An 8 kg laser welding head has to come off its arm whole and go back in the same place, or 50 mm higher for tall work. Heights are from the underside of the head's 60 mm wide body, widths from its centreline. The body's back has four M5 threads, 23 mm out at 92 and 132 mm. An optic lid, 50 mm long and set at 45°, stands about 6 mm proud of it, centred at 58 mm. The arm's plate behind has 5.5 mm holes 45 out at 41, 91 and 141 mm, and 5 mm pin holes 44 out at 54 and 104. An M5 thread in it, 42 to the right at 120 as seen from the front, takes a thumb screw from the front; the plate ends at 153. It is reached from behind. A crash pushes with 340 N at 41 mm below the body. 200 a year.

The flange stays on the head, and the arm's screws enter it from behind, so the optics are not disturbed. I mill it from 6061 plate, 100 x 131 x 10 mm.

Four M5 screws hold it to the body, their heads sunk 5.5 mm so the back lies flat on the arm's plate. The crash acts 153 mm below their middle: 340 x 0.153 = 52 N m. Over 40 mm spacing that is 650 N a screw, or 46 MPa.

Six M5 threads at 50 mm steps match the arm's holes; in the upper position four of them still do. Two pressed 5 mm pins at 54 mm height find either pair of pin holes, so the head returns to its place. A 5.5 mm hole 42 mm to the right at 120 mm passes the thumb screw, which keeps the head on its pins while the screws go in behind. In the upper position this hole stands at 170 mm, above the arm's plate, so there the head must be held until its screws are in. To cure this, a second 5.5 mm hole must be added 42 mm to the right at 70 mm: with the head raised it stands at 120 mm and meets the thumb screw's thread. A 54 mm opening clears the slanting lid by 2 mm at its ends. The flange is anodised.

The part in FreeCAD (millimetres):

```python
"""Head flange."""

import FreeCAD as App
import Part
from FreeCAD import Vector

CLEARANCE = {3: 3.4, 4: 4.5, 5: 5.5, 6: 6.6, 8: 9}
COUNTERBORE = {3: 6.5, 4: 8, 5: 10, 6: 11, 8: 15}
DOWEL_PRESS = 4.98
HEAD_FLANGE_T = 10
HEAD = 60
FLANGE_W = 100
FLANGE_Z = (22, 153)
MOUNT_X, MOUNT_Z, HEAD_DOWEL, HEAD_RISE = 45, 41, (44, 54), 50  # the rows of threads are one rise apart, so that they also meet the arm's holes with the head raised
SPLITTER_Z = 58
LID = (50, 17)
FLANGE_BACK = HEAD / 2 + HEAD_FLANGE_T


def both(size, about=0):
    return (about - size, about + size)


def on_back(xs, zs):
    """Places on the back face of the flange."""
    return [Vector(x, FLANGE_BACK, z) for x in xs for z in zs]


def drilled(places, d, depth):
    return [Part.makeCylinder(d / 2, depth, p, Vector(0, -1, 0)) for p in places]


def counterbored(places, d, depth, sink):
    return drilled(places, CLEARANCE[d], depth) + drilled(places, COUNTERBORE[d], sink)


BODY_HOLES = on_back(both(23), (92, 132))
MOUNT_HOLES = on_back(both(MOUNT_X), [MOUNT_Z + k * HEAD_RISE for k in range(3)])
HEAD_DOWELS = on_back(both(HEAD_DOWEL[0]), [HEAD_DOWEL[1]])
THUMB_HOLE = on_back([FLANGE_W / 2 - 8], [120])


def make_head_flange():
    plate = Part.makeBox(FLANGE_W, HEAD_FLANGE_T, FLANGE_Z[1] - FLANGE_Z[0],
                         Vector(-FLANGE_W / 2, HEAD / 2, FLANGE_Z[0]))
    corners = [e for e in plate.Edges if abs(e.CenterOfMass.y - (HEAD / 2 + HEAD_FLANGE_T / 2)) < 1e-6]
    plate = plate.makeFillet(5, corners)

    holes = drilled(on_back([0], [SPLITTER_Z]), LID[0] + 4, HEAD_FLANGE_T)
    holes += counterbored(BODY_HOLES, 5, HEAD_FLANGE_T, 5.5)
    holes += drilled(MOUNT_HOLES, 5, HEAD_FLANGE_T)
    holes += drilled(HEAD_DOWELS, DOWEL_PRESS, HEAD_FLANGE_T)
    holes += drilled(THUMB_HOLE, CLEARANCE[5], HEAD_FLANGE_T)
    for hole in holes:
        plate = plate.cut(hole)
    return plate


result = make_head_flange()
Part.show(result)
```
